- Two of these form a sprung arm at the front of a rubber track. The arm carries the front ground wheel and the track's tensioning wheel.
- Datum: x forward, z up from the ground.
- Pivot at (244, 147): a flanged bush with a 30 mm seat; the arm swings from -2 to 12 degrees.
- Front wheel axle, 14.97 mm, at (405, 101).
- Tensioning wheel axle, also 14.97 mm, at (469, 251). It must slide 18 mm back and 12 mm forward along a line falling 15 degrees toward the front, and is then clamped by nuts.
- Shock pin at (337, 232) and tension post at (428.4, 261.9), both with 12 mm spigots.
- Per pair: 3.0 kN up at the front wheel and 5.6 kN from the shock at full bump; 1.1 kN sideways at the front wheel in a turn; up to 4.1 kN of track pull on the tensioning wheel.
- Stones and mud. 240 a year.

Five points in one plane have to be tied together, with the sideways load the hardest on a flat piece. I cut the plate from 6.35 mm S355 by laser, then bore the bush seat and ream the pin holes. In a fully laden turn I estimate 245 MPa, still to be tested; that rules out mild steel at this thickness.

The outline is a set of round bosses joined by tangents and hollows, so there are no sharp inner corners. The boss radius is 33 mm at the pivot, 24 mm at the front wheel and 22 mm round the slot. At the shock pin 13 mm is enough: 2.8 kN a plate over 2 x 7 x 6.35 mm² is 31 MPa.

The slot is 15.3 mm wide and lets the axle travel the full 30 mm; its ends stop the axle. Three windows save weight between the bosses. The plate has no handed features, so one piece fits both sides of both arms.

The part in FreeCAD (millimetres):

```python
"""Swing plate, drawn flat in side view: X is forward, Y is the brief's z, and the thickness runs along Z."""

import math
import FreeCAD as App
import Part
from FreeCAD import Vector

PLATE = 6.35
FRONT_PIVOT = (244, 147)
IDLER = (469, 251)
FRONT_WHEEL = (405, 101)
SWING_EAR = (337, 232)
TENSION_ANGLE = -15
TENSION_RANGE = (-18, 12)
TENSION_REACH = 42
PIVOT_SEAT = 30
PIN_HOLE = 12


def toward(place, angle, distance):
    return (place[0] + distance * math.cos(math.radians(angle)), place[1] + distance * math.sin(math.radians(angle)))


TENSION_POST = toward(IDLER, TENSION_ANGLE, -TENSION_REACH)


def band_path(circles):
    """The closed line that runs anticlockwise round circles (x, y, r); a negative r is a hollow."""
    runs = []
    for (x0, y0, r0), (x1, y1, r1) in zip(circles, circles[1:] + circles[:1]):
        angle = math.degrees(math.atan2(y1 - y0, x1 - x0) - math.acos((r0 - r1) / math.hypot(x1 - x0, y1 - y0)))
        start = Vector(*toward((x0, y0), angle, r0), 0)
        end = Vector(*toward((x1, y1), angle, r1), 0)
        runs.append((start, end, angle))
    edges = []
    for (start, end, angle), (following, _, next_angle), (x, y, r) in zip(
            runs, runs[1:] + runs[:1], circles[1:] + circles[:1]):
        turn = (next_angle - angle) % 360
        if r < 0:
            turn -= 360
        middle = Vector(*toward((x, y), angle + turn / 2, r), 0)
        edges += [Part.LineSegment(start, end).toShape(), Part.Arc(end, middle, following).toShape()]
    return Part.Wire(edges)


def band(*circles):
    return Part.Face(band_path(list(circles))).extrude(Vector(0, 0, PLATE))


def cut_circles(shape, places, diameter):
    return shape.cut([Part.makeCylinder(diameter / 2, PLATE, Vector(x, y, 0)) for x, y in places])


slot = [toward(IDLER, TENSION_ANGLE, end) for end in TENSION_RANGE]
plate = band((*FRONT_PIVOT, 33), (320, 83, -40), (*FRONT_WHEEL, 24), (*slot[1], 22), (*TENSION_POST, 16),
             (398, 217, -14), (*SWING_EAR, 13), (325, 202, -8))
plate = plate.cut(band((311, 158, 9), (378, 167, 10)))
plate = plate.cut(band((347, 206, 3), (360, 208, 3), (347, 218, 3)))
plate = plate.cut(band((418, 150, 10), (448, 205, 12)))
plate = plate.cut(band(*[(*end, 7.65) for end in slot]))  # the idler axle slides here
plate = cut_circles(plate, [FRONT_PIVOT], PIVOT_SEAT)
plate = cut_circles(plate, [FRONT_WHEEL], 15)
plate = cut_circles(plate, [SWING_EAR, TENSION_POST], PIN_HOLE)

result = plate
Part.show(result)
```
